A sheet-metal box carries filters inside a weighing machine. We need its hinged front, ten a year, to open 110° forwards and down.

Datum: the front edge of the box's sides, at the level of its underside. The box is 580 mm wide and 82 mm high. Pivot screws with 7 mm shoulders stand out of both sides, 10 mm up and 8 mm back. The box floor has a lip 3 mm ahead of the datum, bent up from the underside with an outer radius of 2.4 mm.

Three latches on the roof, at the middle and 240 mm either side, hook over the front's upper edge; their hooks close 7.75 mm ahead of the datum. Inside, the tray's pull ends 6.0 mm ahead, and the shut front must hold the tray within 1 mm of home. A proximity switch, 5.8 mm ahead, must see metal within 2 mm.

The filters are sensitive to dust and static, so the surface must conduct and not flake.

Bare stainless steel conducts and has no coating to shed, so I use 1.2 mm 304 sheet, laser-cut, deburred, bent and passivated.

The outer face stands 7.7 mm ahead of the datum, just inside the latches' hooks. The inner face is then at 6.5 mm: 0.5 mm from the tray's pull, so shutting the front pushes the tray home, and 0.7 mm from the switch.

The top edge is bent back 7.6 mm to meet the roof's edge, and gives the latches a stiff corner to hook. Both ends are bent back 24 mm and wrap the box's sides with 0.5 mm of play. They carry the pivot holes, 7.4 mm wide, 10 mm up and 15.7 mm behind the outer face.

As the front opens, its inner face passes the floor's lip at 14.5 mm from the pivot. The lip's round lower corner reaches √(8.6² + 7.6²) + 2.4 = 13.9 mm, so the face clears it by 0.6 mm, or by 0.4 mm with the play in the pivot holes. A square corner would reach 14.9 mm and jam the front, so the lip must keep its bend. The inner lower edge swings wider, at √(14.5² + 10²) = 17.6 mm, and passes under the lip. With the front fully open, the edge lies 0.2 mm below the floor.

The model, in FreeCAD:

```python
"""Box front. Built lying on its face, with its lower edge on the x axis."""

import FreeCAD as App
import Part
from FreeCAD import Vector
import math

UP = Vector(0, 0, 1)
RIGHT = Vector(1, 0, 0)
REAR = Vector(0, 1, 0)
SIDES = (-1, 1)
BOX_W = 580
BOX_H = 82
BOX_FRONT = -190
BOX_T = BOX_R = 1.2
BOX_BEND = BOX_T + BOX_R
FLAP_Y = -197.7
FLAP_PLAY = 0.5
FLAP_SIDE = 24
PIVOT_Y = -182
PIVOT_Z = 10
PIVOT_HOLE = 7.4


def flange_section(t, r, height):
    """Section of a square bend and its leg; the sheet ends at x = 0 and the leg rises to height."""
    bend = r + t
    c = math.sqrt(0.5)
    outer = Part.Arc(Vector(0, 0, 0), Vector(bend * c, bend - bend * c, 0), Vector(bend, bend, 0))
    inner = Part.Arc(Vector(r, bend, 0), Vector(r * c, bend - r * c, 0), Vector(0, t, 0))
    leg = Part.makePolygon([Vector(bend, bend, 0), Vector(bend, height, 0), Vector(r, height, 0), Vector(r, bend, 0)])
    end = Part.makeLine(Vector(0, t, 0), Vector(0, 0, 0))
    return Part.Face(Part.Wire([outer.toShape()] + leg.Edges + [inner.toShape(), end]))


def flange(start, end, outward, rise, t, r, height):
    """A flange along the bend's tangent line, from start to end on the sheet's outer face."""
    along = outward.cross(rise)
    place = App.Placement(start, App.Rotation(outward, rise, along, "XYZ"))
    return flange_section(t, r, height).transformed(place.toMatrix()).extrude(end - start)


FLAP_EDGE = BOX_W / 2 + FLAP_PLAY - BOX_R
FLAP_TOP, FLAP_LIP = BOX_H - BOX_BEND, BOX_FRONT - FLAP_Y - 0.1

flap = Part.makeBox(2 * FLAP_EDGE, FLAP_TOP - BOX_T, BOX_T, Vector(-FLAP_EDGE, 0, 0))
parts = [
    Part.makeBox(2 * FLAP_EDGE - 2 * BOX_T, FLAP_TOP, BOX_T, Vector(BOX_T - FLAP_EDGE, 0, 0)),
    flange(Vector(BOX_T - FLAP_EDGE, FLAP_TOP, 0), Vector(FLAP_EDGE - BOX_T, FLAP_TOP, 0),
           REAR, UP, BOX_T, BOX_R, FLAP_LIP),
]
for s in SIDES:
    parts.append(flange(Vector(s * FLAP_EDGE, 0, 0), Vector(s * FLAP_EDGE, FLAP_TOP - BOX_T, 0),
                        Vector(s, 0, 0), UP, BOX_T, BOX_R, FLAP_SIDE))
flap = flap.multiFuse(parts)
flap = flap.cut(Part.makeCylinder(PIVOT_HOLE / 2, 2 * BOX_W, Vector(-BOX_W, PIVOT_Z, PIVOT_Y - FLAP_Y), RIGHT))

result = flap.removeSplitter()
Part.show(result)
```
